The shaft of a 6,000 rpm servomotor, 20,000 a year, passes 3.4 Nm at its peak to a clamping hub on a plain end of 11 k6 x 20 mm, where 150 N also acts across it. Measured backward from that end's shoulder it carries a bearing of 15 mm bore from 6 to 13 mm, a bonded rotor core between two rings, all of 15 mm bore, from 24 to 81, of which the core alone has a 2.9 mm wide, 1 mm deep inner tab, from 27.5 to 77.5, a pressed brake hub of 12 mm bore from 89.4 to 99.4 with a 4 mm key and a 0.5 mm shim before it, a bearing of 10 mm bore from 127 to 135, a 5.3 mm spacer, and a sensor rotor of 8 mm bore from 140.3 to 158.3 with a 2 mm key, clamped by an M4 screw from behind.

Stress doesn't size this shaft: 3.4 Nm twists the 11 mm end with 13 N/mm², and 150 N at its middle bends it with 11 N/mm² at the shoulder. Fits and order of assembly do, so plain C45 is enough, turned from bar and ground on the seats.

A 17 mm collar between 13 and 24 mm stops the front bearing on one side and the rotor on the other. From there the diameters fall toward both ends, so every part slides over smaller steps to its own seat, each with a lead-in.

The bearing seats are k5 and the hub's seat s6, for a press. The rotor's seat is 14.96 mm and leaves room for the bond.

The tab's keyway is 1.2 mm deep and runs out above the smaller hub seat, so the core slides in from behind. All three keyways lie in line and are milled in one clamping.

The last two steps end 0.4 mm short of what the M4 screw clamps, so its force reaches the bearing's inner ring. Threaded centre holes serve the grinding and that screw.

The model, in build123d:

```python
"""Shaft."""

from math import acos, radians, tan
from build123d import *

PITCH = {2.5: 0.45, 3: 0.5, 4: 0.7}
DRILL_ANGLE = 140
HOLE_CHAMFER = 0.2
PITCHES_PAST = 2
FRONT_LENGTH = 25
FRONT_WALL = 4
SHEET = 0.5
END_SHEETS, STATOR_SHEETS = 4, 102
STACK_X = FRONT_LENGTH
IRON_X, IRON_LENGTH = STACK_X + END_SHEETS * SHEET, STATOR_SHEETS * SHEET
REAR_X = IRON_X + IRON_LENGTH + END_SHEETS * SHEET
REAR_LENGTH = 57
BRAKE_SEAT = 44.2
REAR_BEARING_SEAT = 55
GASKET_GAP = 0.8
HOUSING_X = REAR_X + REAR_LENGTH + GASKET_GAP
RESOLVER_SEAT = 2.5
FRONT_BEARING, REAR_BEARING = (15, 28, 7, 19.2), (10, 26, 8, 15.1)  # 6902 and 6000
WAVE_GAP = 2
FRONT_SEAT_OVER, REAR_SEAT_OVER = 0.005, 0.004  # the middle of k5
FRONT_BEARING_X, REAR_BEARING_X = FRONT_WALL + WAVE_GAP, REAR_X + REAR_BEARING_SEAT - REAR_BEARING[2]
PACKS = 2
PACK_SHEETS = 50
PACK_LENGTH = PACK_SHEETS * SHEET
CORE_BORE_D = 15
CORE_LENGTH = PACKS * PACK_LENGTH
CORE_X = IRON_X + (IRON_LENGTH - CORE_LENGTH) / 2
TAB_WIDTH, TAB_DEPTH, TAB_PLAY = 3, 1, 0.1
RING_T = 3.5
BOND_PLAY, SLIP_PLAY = 0.04, 0.02  # of bonded and of sliding seats
BRAKE_STAND_OFF = 0.3  # gap between the brake's fixed half and the motor's casting behind it
BRAKE_X = REAR_X + BRAKE_SEAT - BRAKE_STAND_OFF
BRAKE_LENGTH = 21
BRAKE_GAP = 0.2
ARMATURE_T = 3
BRAKE_SPRING_T = 0.3
HUB_BORE_D = 12
HUB_LENGTH = 10
HUB_X = BRAKE_X - BRAKE_LENGTH - BRAKE_GAP - ARMATURE_T - BRAKE_SPRING_T - HUB_LENGTH
HUB_PRESS, HUB_SHIM = 0.03, (12.1, 18, 0.5)  # H7/s6; DIN 988
KEY_SIZE, KEY_LENGTH, KEY_DEPTH = 4, 8, 2.5  # DIN 6885 A
KEY_X = HUB_X + HUB_LENGTH / 2
RESOLVER_X = HOUSING_X + RESOLVER_SEAT
RESOLVER_LENGTH = 18
RESOLVER_BORE_D = 8
TAIL_KEY_SIZE, TAIL_KEY_LENGTH, TAIL_KEY_DEPTH, TAIL_KEY_X = 2, 6, 1.2, RESOLVER_X + 4  # DIN 6885 A
SHAFT_END_D, SHAFT_END_OVER, SHAFT_END_LENGTH, SHAFT_CHAMFER = 11, 0.006, 20, 0.3
COLLAR_D, CORE_RELIEF_D, BRAKE_NECK_D, BRAKE_NECK_EDGE = 17, 14.6, 11.9, 0.1
COLLAR_X, CORE_SEAT_X = FRONT_BEARING_X + FRONT_BEARING[2], CORE_X - RING_T
CORE_SEAT_END_X = CORE_X + CORE_LENGTH + RING_T + 1
CLAMP_ROOM = 0.4  # the tail's two steps end so much short of what the tail screw clamps
TAIL_X = RESOLVER_X + RESOLVER_LENGTH - CLAMP_ROOM
CENTRE_D, CENTRE_THREAD = 6, 10


def slope(degrees):
    return tan(radians(degrees))


def outline(corners, plane=Plane.XY):
    """A face through corners (x, y) or (x, y, radius), anticlockwise on the plane."""
    points, edges, ends = [Vector(x, y) for x, y, *_ in corners], [], []
    for k, (point, (_, _, *radius)) in enumerate(zip(points, corners)):
        if not radius:
            ends.append((point, point))
            continue
        back, ahead = (points[k - 1] - point).normalized(), (points[(k + 1) % len(points)] - point).normalized()
        reach = radius[0] / tan(acos(back.dot(ahead)) / 2)
        ends.append((point + back * reach, point + ahead * reach))
        edges.append(Edge.make_tangent_arc(ends[-1][0], -back, ends[-1][1]))
    edges += [Edge.make_line(a[1], b[0]) for a, b in zip(ends, ends[1:] + ends[:1]) if (a[1] - b[0]).length > 1e-6]
    face = Face(Wire.combine(edges)[0])
    return plane * (face if face.normal_at().Z > 0 else -face)


def section(corners):
    """Half a section (r, z) for a revolve about Z."""
    return outline(corners, Plane.XZ)


def tap_drill(size):
    return round(size - PITCH[size], 2)


def blind_hole(d, depth, drill_d, drill_depth):
    """A chamfered hole of d over a drilled one, down from z = 0."""
    point = drill_d / 2 / slope(DRILL_ANGLE / 2)
    with BuildPart() as hole:
        revolve(section([(0, 0), (0, -drill_depth - point), (drill_d / 2, -drill_depth), (drill_d / 2, -depth), (d / 2, -depth), (d / 2, -HOLE_CHAMFER),
                         (d / 2 + HOLE_CHAMFER, 0)]), Axis.Z)
    return hole.part


def tapped_hole(size, depth):
    return blind_hole(size, depth, tap_drill(size), depth + PITCHES_PAST * PITCH[size])


def facing_front(x, y, z=0):
    return Location((x, y, z), (180, 0, 0))


def facing_up(x, y, z):
    return Location((x, y, z), (-90, 0, 0))


CORE_SEAT_R, HUB_SEAT_R, TAIL_SEAT_R = (CORE_BORE_D - BOND_PLAY) / 2, (HUB_BORE_D + HUB_PRESS) / 2, (RESOLVER_BORE_D - SLIP_PLAY) / 2
SHAFT_STEPS = [((SHAFT_END_D + SHAFT_END_OVER) / 2, 0, True, SHAFT_CHAMFER),
               ((FRONT_BEARING[0] + FRONT_SEAT_OVER) / 2, COLLAR_X, True, SHAFT_CHAMFER),
               (COLLAR_D / 2, CORE_SEAT_X, False, SHAFT_CHAMFER),
               (CORE_SEAT_R, CORE_SEAT_END_X, True, SHAFT_CHAMFER),
               (CORE_RELIEF_D / 2, HUB_X - HUB_SHIM[2], False, SHAFT_CHAMFER),
               (HUB_SEAT_R, HUB_X + HUB_LENGTH, True, SHAFT_CHAMFER),
               (BRAKE_NECK_D / 2, REAR_BEARING_X, False, BRAKE_NECK_EDGE),
               ((REAR_BEARING[0] + REAR_SEAT_OVER) / 2, RESOLVER_X - CLAMP_ROOM, True, SHAFT_CHAMFER),
               (TAIL_SEAT_R, TAIL_X, True, SHAFT_CHAMFER)]


def shaft_outline(stock=0):
    """(r, z) from the front end to the tail, with stock on the seats; each step has a lead-in on the side away from the collar."""
    radii, points, start = [0, *(step[0] for step in SHAFT_STEPS), 0], [], -SHAFT_END_LENGTH
    for (r, end, seat, edge), before, after in zip(SHAFT_STEPS, radii, radii[2:]):
        over, front, rear = stock * seat, min(r - before, edge), min(r - after, edge)
        points += [(r - front, start), (r + over, start + front + over)] if front > 0 else [(r + over, start)]
        points += [(r + over, end - rear - over), (r - rear, end)] if rear > 0 else [(r + over, end)]
        start = end
    return [p for p, q in zip(points, points[1:] + [None]) if q is None or abs(p[0] - q[0]) + abs(p[1] - q[1]) > 1e-6]


def centre_hole():
    with BuildPart() as hole:
        add(tapped_hole(4, CENTRE_THREAD))
        revolve(section([(0, 0), (0, -CENTRE_D / 2 / slope(30)), (CENTRE_D / 2, 0)]), Axis.Z)
    return hole.part


TAB_WAY = (CORE_X - RING_T / 2, HUB_X + TAB_WIDTH)  # centres of its ends
TAB_WAY_FLOOR = CORE_BORE_D / 2 - TAB_DEPTH - 2 * TAB_PLAY

with BuildPart() as shaft:
    revolve(section([(0, -SHAFT_END_LENGTH), *shaft_outline(), (0, TAIL_X)]), Axis.Z)
    with Locations(facing_front(0, 0, -SHAFT_END_LENGTH), Location((0, 0, TAIL_X))):
        add(centre_hole(), mode=Mode.SUBTRACT)
    # Ways for the laminations' tabs and the keys of brake hub and resolver, all in line
    with BuildSketch(Plane(facing_up(0, TAB_WAY_FLOOR, sum(TAB_WAY) / 2))):
        SlotCenterToCenter(TAB_WAY[1] - TAB_WAY[0], TAB_WIDTH, rotation=90)
    with BuildSketch(Plane(facing_up(0, HUB_BORE_D / 2 - KEY_DEPTH, KEY_X))):
        SlotOverall(KEY_LENGTH, KEY_SIZE, rotation=90)
    with BuildSketch(Plane(facing_up(0, RESOLVER_BORE_D / 2 - TAIL_KEY_DEPTH, TAIL_KEY_X))):
        SlotOverall(TAIL_KEY_LENGTH, TAIL_KEY_SIZE, rotation=90)
    extrude(amount=COLLAR_D / 2, mode=Mode.SUBTRACT)

result = shaft.part
```
